A drone has eight direct-drive motors, and in each this piece joins the shaft, the magnet band and two blades, at up to 2,180 rpm in chemical mist; 160,000 a year. Heights along the axis count from the motor's mounting face: the 17 mm shaft's bearing ends at 42 mm and its nut seats at 62; the band, 161 mm inside and 166 outside, ends at 47; two M10 blade studs seat at 73.5, 58 mm off the axis on opposite sides; a cooling ring sits at 50, with four M3 on 69 mm radius entering at 55. The fixed base reaches 42 mm, and the windings 44.5 between 61 and 76 mm radius. The band drives with up to 36 N m, the blades lift 460 N, each blade pulls its stud outward with about 7.4 kN some 12 mm above the seat, while a bridge ties the studs' tops together, and in forward flight the bending reverses every turn.

Bending that reverses every turn is a fatigue load, so depth matters more than area. From the hub to each stud boss runs a channel 18 mm wide. Its floor lies 1.5 mm above the fixed base and ends inside the windings, and its two webs, 5 mm thick at the floor and 3 to 4 along their upper edge, sweep up to the boss, from about 18 mm deep at the hub to 25 there.

The rest can be light. Eight flat spokes tie the rim to the hub, and all but the two in line with the channels carry an upright rib, 4 mm thick at its foot. Torque passes from the band through the rim and spokes to the studs, so the shaft only centres and holds.

At 160,000 a year this is a die casting, in A380, with everything open along the axis. The 16.98 mm bore and the 160.92 mm spigot for the band are turned in one chucking, which keeps the air gap even. The stud bosses are cored, then drilled and tapped M10 over 17 mm; the four M3 are drilled from solid.

The part in FreeCAD (millimetres):

```python
"""Motor bell. Spoked wheel between shaft and band. Two deep webs carry the blades' flapping moment from the stud bosses to the hub."""

import math
import FreeCAD as App
import Part
from FreeCAD import Vector

DRAFT = 1.5
CORE_DRAFT = 3
BEARING_BORE = 17
BEARING_W = 10
BEARING_Z = (4, 32)
BASE_TOP = BEARING_Z[1] + BEARING_W
BAND_D = 166
BAND_BORE = 161
BELL_Z = 47
HUB_TOP, BOSS_TOP = 62, 73.5
BEAM_W, BEAM_Z, WEB_T, WEB_SWEEP = 18, 43.5, 5, 100  # the channel from the bell's hub to each stud boss
GRILLE_Z = 50
GRILLE_SCREW_R = 69
STUD_R = 58
Z = Vector(0, 0, 1)


def tan(angle):
    return math.tan(math.radians(angle))


def polar(r, angle):
    return r * math.cos(math.radians(angle)), r * math.sin(math.radians(angle))


def circle_of(r, count, start=0):
    return [polar(r, start + 360 * k / count) for k in range(count)]


def rect(x0, x1, y0, y1, z):
    return Part.makePolygon([Vector(x0, y0, z), Vector(x1, y0, z), Vector(x1, y1, z), Vector(x0, y1, z), Vector(x0, y0, z)])


def pad(x0, x1, y0, y1, start, end, draft):
    """A rectangular block from one height to another; it narrows by the draft on the way."""
    d = abs(end - start) * tan(draft)
    return Part.makeLoft([rect(x0, x1, y0, y1, start), rect(x0 + d, x1 - d, y0 + d, y1 - d, end)], True, True)


def turned(profile):
    """Revolves a profile of (radius, height)."""
    points = [Vector(r, 0, z) for r, z in profile]
    return Part.Face(Part.makePolygon(points + points[:1])).revolve(Vector(0, 0, 0), Z, 360)


def posts(places, d, start, end, draft):
    """Round bosses or holes, d across at their start."""
    height = abs(end - start)
    along = Z if end > start else -Z
    return [Part.makeCone(d / 2, d / 2 - height * tan(draft), height, Vector(x, y, start), along) for x, y in places]


def fan(shape, count, start=0):
    """Copies of a shape in a pattern round z."""
    return [shape.rotated(Vector(0, 0, 0), Z, start + 360 * k / count) for k in range(count)]


PITCH = {3: 0.5, 10: 1.5}


def tapped(x, y, z, size, length):
    """A drilled hole with its point, down from z; the thread is plain, at the major diameter."""
    r = round(size - PITCH[size], 1) / 2
    depth = length + 2.5 * PITCH[size]
    tool = turned([(0, 1), (size / 2, 1), (size / 2, -length), (r, -length), (r, -depth), (0, -depth - 0.6 * r)])
    return tool.translated(Vector(x, y, z))


GRILLE_SCREWS = circle_of(GRILLE_SCREW_R, 4, 45)
STUDS = circle_of(STUD_R, 2)
BELL_HOLES = [*(tapped(x, y, BOSS_TOP, 10, 17) for x, y in STUDS), *(tapped(x, y, GRILLE_Z + 5, 3, 10) for x, y in GRILLE_SCREWS)]
machined = True

rim, spigot = BAND_D / 2, BAND_BORE / 2 - 0.04

# the two webs, swept down from the stud bosses to the hub
web = pad(-STUD_R, STUD_R, BEAM_W / 2 - WEB_T, BEAM_W / 2, BELL_Z, BOSS_TOP - 2, 2.5)
sweep = Part.makeBox(2 * (13 + WEB_SWEEP), 2 * BEAM_W, 3 * WEB_SWEEP, Vector(-13 - WEB_SWEEP, -BEAM_W, HUB_TOP))
sweep = sweep.makeFillet(WEB_SWEEP, [e for e in sweep.Edges if e.BoundBox.ZMax < HUB_TOP + 1 and e.BoundBox.YLength > BEAM_W])
webs = fan(web, 2)
part = webs[0].fuse(webs[1]).cut(sweep)

beam = pad(-STUD_R, STUD_R, -BEAM_W / 2, BEAM_W / 2, BELL_Z, BEAM_Z, 5)
part = part.fuse(beam).removeSplitter()

ring = turned([(77, BELL_Z), (77.3, BELL_Z - 4), (spigot + 0.3, BELL_Z - 4), (spigot + 0.5, BELL_Z - 0.3), (rim - 0.05, BELL_Z - 0.3), (rim, BELL_Z),
               (rim - 0.2, GRILLE_Z), (77.3, GRILLE_Z)])
part = part.fuse(ring).removeSplitter()

spoke = pad(11.5, 79, -4.5, 4.5, BELL_Z, GRILLE_Z - 0.3, 5)
part = part.multiFuse(fan(spoke, 8)).removeSplitter()
rib = pad(11.5, 72, -2, 2, BELL_Z, GRILLE_Z + 4, CORE_DRAFT)
part = part.multiFuse(fan(rib, 4, 45) + fan(rib, 2, 90)).removeSplitter()

hub = turned([(0, BASE_TOP - 0.3), (11, BASE_TOP - 0.3), (11.1, BASE_TOP + 0.4), (13.4, BEAM_Z), (13.5, BELL_Z), (13, HUB_TOP), (0, HUB_TOP)])
part = part.fuse(hub).removeSplitter()
part = part.multiFuse(posts(STUDS, 21, BELL_Z, BOSS_TOP, DRAFT)).removeSplitter()
part = part.multiFuse(posts(GRILLE_SCREWS, 7.6, BELL_Z, GRILLE_Z + 5, CORE_DRAFT)).removeSplitter()

part = part.cut(turned([(0, BASE_TOP - 0.3), (8, BASE_TOP - 0.3), (7.6, BELL_Z), (8.25, HUB_TOP), (0, HUB_TOP)]))
part = part.cut(posts(STUDS, 8.2, BOSS_TOP, BOSS_TOP - 21, 2.2))
if machined:
    r = BEARING_BORE / 2 - 0.01
    part = part.cut(turned([(0, 40), (14, 40), (14, BASE_TOP), (r + 0.5, BASE_TOP), (r, BASE_TOP + 0.5), (r, HUB_TOP), (0, HUB_TOP)]))
    part = part.cut(turned([(spigot - 0.5, BELL_Z - 4), (90, BELL_Z - 4), (90, GRILLE_Z), (rim - 0.25, GRILLE_Z), (rim - 0.25, BELL_Z), (spigot, BELL_Z), (spigot, BELL_Z - 3.5)]))
    part = part.cut(BELL_HOLES)

result = part.removeSplitter()
Part.show(result)
```
